Copper coils in a servo motor's stator have to be kept off the iron of its slots. Datum: the motor axis, X along the slot's middle, mm.

- Slot corners: (34.4, ±6.11), (22.51, ±2.93) and, at the mouth, (22.99, ±1.15), all with 0.4 radius.
- The iron is 46.2 long. At each end an insulator repeats the slot's outline for 2.2, then steps inward.
- Two coils share the slot. A needle lays their 0.68 enamelled wire through the mouth and needs a lane 1.8 wide, open to the slot's back.
- The wire must not scrape the mouth's edges.
- Supply peaks near 340 V; the winding may reach 130 °C. Resin is moulded round everything afterwards.
- Every 0.1 of thickness costs room for copper.
- 360,000 a year.

One folded piece of 0.25 mm polyester film covers the back, both flanks and the undersides of the tooth tips. Film takes less room than a moulded lining, and it can be pinched to slide in, after which it springs against the iron.

At the mouth each edge turns back into the slot as a 2.5 mm lip. The lips guard the wire from the iron's edges, leave the 1.8 mm lane between them, and are tucked round the coils after winding.

The liner is 50.2 mm long. It runs 2 mm past the iron at each end, beside the insulator's neck, so no bare edge is left there. The step beyond keeps it from sliding, with 0.2 mm of play. Folds have a 0.25 mm inner radius. The blank is cut on a steel-rule die and folded hot.

The model, in build123d:

```python
"""Slot liner. Folded film that lines the slot along X. Its lips guard the wire in the slot's mouth, and are tucked round the two coils after winding."""

import math
from build123d import *

TEETH = 12  # and as many slots; the middle of the one drawn here lies along X
HALF_PITCH = 180 / TEETH
STATOR_BORE = 43
STATOR_SHEET, STATOR_SHEETS = 0.35, 132
STACK = STATOR_SHEET * STATOR_SHEETS
TOOTH_W = 6
TIP_BACK = STATOR_BORE / 2 + 1
SLOT_BACK = 34.4
LINER_T, LINER_R, LINER_LIP, LINER_FIT = 0.25, 0.25, 2.5, 0.03
LINING = LINER_FIT + LINER_T
LINER_LAP = 2
NEEDLE_LANE = 1.8  # stays open between two coils, up to the yoke


def tan(degrees):
    return math.tan(math.radians(degrees))


def turned(point, degrees):
    c, s = math.cos(math.radians(degrees)), math.sin(math.radians(degrees))
    return point[0] * c - point[1] * s, point[0] * s + point[1] * c


def mirrored(points):
    """One side of an outline that is symmetric about X, and then the other."""
    return [*points, *[(x, -y) for x, y in points[::-1]]]


def near(vertices, *points):
    return [min(vertices, key=lambda v: math.hypot(v.X - x, v.Y - y)) for x, y in points]


LINER_L = STACK + 2 * LINER_LAP


def slot_side(inset, gap):
    """One side of a slot whose middle lies along X, inset from the iron: its corners at the yoke, behind the tooth's tip, and at a gap in the middle."""
    flank, back, tip, cos = TOOTH_W / 2 + inset, SLOT_BACK - inset, TIP_BACK + inset, math.cos(math.radians(HALF_PITCH))
    return [(back, back * tan(HALF_PITCH) - flank / cos), turned((tip, -flank), HALF_PITCH), (tip / cos - gap / 2 * tan(HALF_PITCH), gap / 2)]


def liner_side(inset):
    """The corners of one half of the liner's outer or inner face, and the end of its lip."""
    gap = NEEDLE_LANE + 2 * (inset - LINER_FIT)
    return [*slot_side(inset, gap), (slot_side(0, NEEDLE_LANE)[-1][0] + LINER_LIP, gap / 2)]


inset = LINER_FIT

outer, inner = liner_side(inset), liner_side(LINING)
with BuildPart() as p:
    with BuildSketch() as s:
        Polygon(*mirrored([*inner, *outer[::-1]]), align=None)
        fillet(near(s.vertices(), *mirrored(outer[:-1])), LINER_T + LINER_R)
        fillet(near(s.vertices(), *mirrored(inner[:-1])), LINER_R)
    extrude(amount=LINER_L / 2, both=True)

result = p.part
```
